Each propeller of a small quadcopter needs a light guard against bumps, which is also the foot it stands on. The datum is the motor axis at the underside of a 4 mm thick arm: four M2 × 10 motor screws, on a circle of 9 to 12 mm at 45° to the arm, come up through guard and arm and should enter the motor by at least 2 mm, their heads being 5 mm across and 1.3 mm high; other screw heads on the frame hang 4 mm below the datum, and blades of 38.1 mm radius turn some 20 mm above it. The rim must cover 55° to either side of the arm's outward line, stay within 63 mm of the axis and not reach the blades when knocked inward with 20 N; 20,000 are needed a year, all from one mould.

A guard that bends and springs back suits polycarbonate, and 20,000 a year pay for an injection mould. The shape is symmetric about the arm, so one cavity serves every corner.

The hub is 6 mm high and keeps the frame's screws 2 mm off the ground. It is a cup with a 3.7 mm floor: the screws enter the motor by 10 − 4 − 3.7 = 2.3 mm, and their heads stay 1 mm above the ground.

Three spokes rise at 22° under the blades to a rim of 50.5 mm radius, which spans about 135°. Its 3 mm bead lies 9.4 mm outside the blades. A 1.4 mm web makes each spoke a tee. I estimate that 20 N moves the rim up to 4.8 mm, still to be tested; near 27 N the spokes' roots should begin to yield.

The walls have draft and the windows open along the pull, so the mould needs no slides.

The part in build123d (millimetres):

```python
"""Guard. Z is the motor axis and X points outward along the arm; Z = 0 is the ground, and the arm's underside lies at Z = 6."""

from math import cos, isclose, radians, sin, tan
from build123d import *

M2_CLEARANCE = 2.2
MOTOR_CIRCLES = (9, 12)  # M2 bolt circles of 14xx and 15xx motors
MOTOR_SLOT_R = sum(MOTOR_CIRCLES) / 4
MOTOR_SLOT_TRAVEL = (MOTOR_CIRCLES[1] - MOTOR_CIRCLES[0]) / 2
MOTOR_SLOT_ANGLE = 45
HUB_R = 10
HUB_T, HUB_BORE = 3.7, 4
CUP_R, CUP_DEPTH, CUP_CORNER_R = 9, 2.3, 0.3  # the hub is a cup, open downward, that takes the screw heads
HUB_H = HUB_T + CUP_DEPTH
DIMPLE_X, DIMPLE_D = 7, 1.6
DIMPLE_DEPTH = 0.5
GUARD_R = 50.5
RIM_H, BAND_H = 22, 4.5  # the rim's top lies about level with the blades
GUARD_H = HUB_H + RIM_H
BEAD_R, NECK_R = 1.5, 1
FLAT_R, FLAT_BEND = 13.5, 8  # the spokes rise from here
SPOKE_RISE, RIM_LEAN = 22, 18
KNEE_R = 3
GUARD_WALL, RIM_WALL = 1.5, 2  # of spokes and rib, and of the rim
ROOT_R, ROOT_RUN, ROOT_BLEND = 12, 17, 2  # between these radii the spokes thin out from the hub's height to that wall
WEB_W = 1.4  # a web under each spoke makes it a tee, and keeps the rim off the blades in a knock
WEB_FOOT_R, WEB_KNEE_DEPTH = 17, 5  # the web leaves the floor at this radius, and is so deep at the knee
SPOKE_W, INNER_SPOKE_W = 3, 2.3  # at the floor; the draft widens them upward
SPOKE_APEX, SPOKE_ANGLE = -4, 58  # where the outer spokes' middle lines meet, and their slant
FLARE_Z, FLARE_ANGLE = 18, 18  # from this height the rim's ends lean out
RIB_R, RIB_W = 24, 2.1
WINDOW_R, BAND_CORNER_R, HUB_BLEND_R = 1.3, 2.5, 5
DRAFT, FINE_DRAFT = 1, 0.5  # the finer one on webs and in holes


def aft(points):
    """The same points on the other side of the X axis, in reverse order."""
    return [(x, -y, *rest) for x, y, *rest in reversed(points)]


def polar(length, angle, start=(0, 0)):
    return (start[0] + length * cos(radians(angle)), start[1] + length * sin(radians(angle)))


def motor_slots():
    with BuildSketch() as slots:
        with PolarLocations(MOTOR_SLOT_R, 4, start_angle=MOTOR_SLOT_ANGLE):
            SlotCenterToCenter(MOTOR_SLOT_TRAVEL, M2_CLEARANCE)
    return slots.sketch


def guard_face_line():
    """The guard's upper face in a radial section: the hub, the rising spoke, the knee, and where the leaning rim meets its bead."""
    bead = (GUARD_R - BEAD_R, GUARD_H - BEAD_R)
    lip = polar(BEAD_R, 180 - RIM_LEAN, bead)
    rise, lean = tan(radians(SPOKE_RISE)), tan(radians(RIM_LEAN))
    knee_r = (lip[0] - lean * (lip[1] - HUB_H + rise * FLAT_R)) / (1 - lean * rise)
    return [(0, HUB_H), (FLAT_R, HUB_H), (knee_r, HUB_H + rise * (knee_r - FLAT_R)), lip], bead


def under_knee(depth):
    """The corner that lies so far under both the spoke's and the rim's upper face."""
    half_knee = (90 - RIM_LEAN - SPOKE_RISE) / 2
    return polar(depth / cos(radians(half_knee)), -RIM_LEAN - half_knee, guard_face_line()[0][2])


def guard_section():
    """Half of the bowl from which hub, spokes, rib and rim are cut."""
    upper, bead = guard_face_line()
    neck = polar((BEAD_R**2 - (RIM_WALL - BEAD_R) ** 2) ** 0.5, -90 - RIM_LEAN, polar(RIM_WALL - BEAD_R, -RIM_LEAN, bead))
    root = polar(ROOT_RUN - FLAT_R, SPOKE_RISE, polar(GUARD_WALL, SPOKE_RISE - 90, upper[1]))
    with BuildSketch() as section:
        with BuildLine():
            FilletPolyline(upper, radius=[FLAT_BEND, KNEE_R])
            ThreePointArc(upper[-1], polar(BEAD_R, 45, bead), neck)
            FilletPolyline(neck, under_knee(GUARD_WALL), root, (ROOT_R, 0), (0, 0), radius=[KNEE_R + GUARD_WALL, FLAT_BEND, ROOT_BLEND])
            Line((0, 0), upper[0])
        make_face()
        fillet(section.vertices().sort_by_distance(neck)[0], NECK_R)
    return section.sketch


def guard_webs():
    """The three webs: deep from the hub to the knee, and running out under the bead."""
    bead, start_r = guard_face_line()[1], (CUP_R + HUB_R) / 2
    with BuildPart() as webs:
        with BuildSketch():
            with Locations((SPOKE_APEX, 0)), PolarLocations(HUB_R + GUARD_R / 2, 3, -SPOKE_ANGLE, 2 * SPOKE_ANGLE, endpoint=True):
                Rectangle(GUARD_R, WEB_W)
        extrude(amount=GUARD_H, taper=-FINE_DRAFT)
        with BuildSketch(Plane.XZ.rotated((0, 0, 180))):
            with BuildLine():
                FilletPolyline(bead, under_knee(WEB_KNEE_DEPTH), (WEB_FOOT_R, 0), (start_r, 0), radius=[KNEE_R + WEB_KNEE_DEPTH, FLAT_BEND + HUB_H])
                Polyline((start_r, 0), (start_r, HUB_T), (FLAT_R, HUB_H - GUARD_WALL / 2), under_knee(GUARD_WALL * 3 / 4), bead)
            make_face()
        revolve(axis=Axis.Z, mode=Mode.INTERSECT)
    return webs.part


def spoke_edge(side, along):
    """A point on the left outer spoke's outer (side 1) or inner (side -1) edge."""
    return polar(along, SPOKE_ANGLE, polar(side * SPOKE_W / 2, SPOKE_ANGLE + 90, (SPOKE_APEX, 0)))


def guard_plan():
    """The hub, and the fan between the outer spokes' far edges."""
    end = spoke_edge(1, GUARD_R + HUB_R)
    half = [spoke_edge(1, HUB_R / 2), end, (GUARD_R + HUB_R, end[1])]
    with BuildSketch() as plan:
        Polygon(*reversed(half + aft(half)), align=None)
        Circle(HUB_R)
        fillet(plan.vertices().filter_by(lambda v: SPOKE_W < abs(v.Y) <= HUB_R), HUB_BLEND_R)
    return plan.sketch


def guard_window(inner_r, outer_r, middle_w):
    """The opening between the middle spoke and the left one, between two radii."""
    with BuildSketch() as window:
        Polygon((SPOKE_APEX, middle_w / 2), (2 * GUARD_R, middle_w / 2), spoke_edge(-1, 2 * GUARD_R), spoke_edge(-1, 0), align=None)
        Circle(outer_r, mode=Mode.INTERSECT)
        Circle(inner_r, mode=Mode.SUBTRACT)
        fillet(window.vertices(), WINDOW_R)
    return window.sketch


band_z, blank_h = GUARD_H - BAND_H, GUARD_H + BEAD_R
with BuildPart() as guard:
    extrude(guard_plan(), amount=blank_h)
    draft(guard.faces().filter_by(Plane.XY, reverse=True), Plane.XY, -DRAFT)
    with BuildSketch(Plane((*spoke_edge(1, HUB_R), 0), x_dir=polar(1, SPOKE_ANGLE + 90), z_dir=polar(1, SPOKE_ANGLE))):
        Polygon((0, FLARE_Z), ((blank_h - FLARE_Z) * tan(radians(FLARE_ANGLE)), blank_h), (0, blank_h), align=None)
    flare = extrude(amount=GUARD_R)
    mirror(flare, about=Plane.XZ)
    with BuildSketch(Plane.XZ.rotated((0, 0, 180))):
        add(guard_section())
    revolve(axis=Axis.Z, mode=Mode.INTERSECT)
    with BuildSketch():
        add(guard_window(HUB_R, RIB_R - RIB_W / 2, INNER_SPOKE_W))
        add(guard_window(RIB_R + RIB_W / 2, GUARD_R + HUB_R, SPOKE_W))
        mirror(about=Plane.XZ)
    extrude(amount=band_z, taper=DRAFT, mode=Mode.SUBTRACT)
    fillet(guard.edges().filter_by(GeomType.LINE).filter_by(lambda edge: isclose(edge.center().Z, band_z)), BAND_CORNER_R)
    add(guard_webs())
    with BuildSketch():
        Circle(CUP_R)
    extrude(amount=CUP_DEPTH, taper=DRAFT, mode=Mode.SUBTRACT)
    fillet(guard.faces().filter_by(Plane.XY).sort_by_distance((0, 0, CUP_DEPTH))[0].edges(), CUP_CORNER_R)
    with BuildSketch(Plane.XY.offset(HUB_H)):
        add(motor_slots())
        Circle(HUB_BORE / 2)
    extrude(amount=-HUB_H, taper=-FINE_DRAFT, mode=Mode.SUBTRACT)
    with Locations((DIMPLE_X, 0, HUB_H)):
        Hole(DIMPLE_D / 2, DIMPLE_DEPTH)

result = guard.part
```
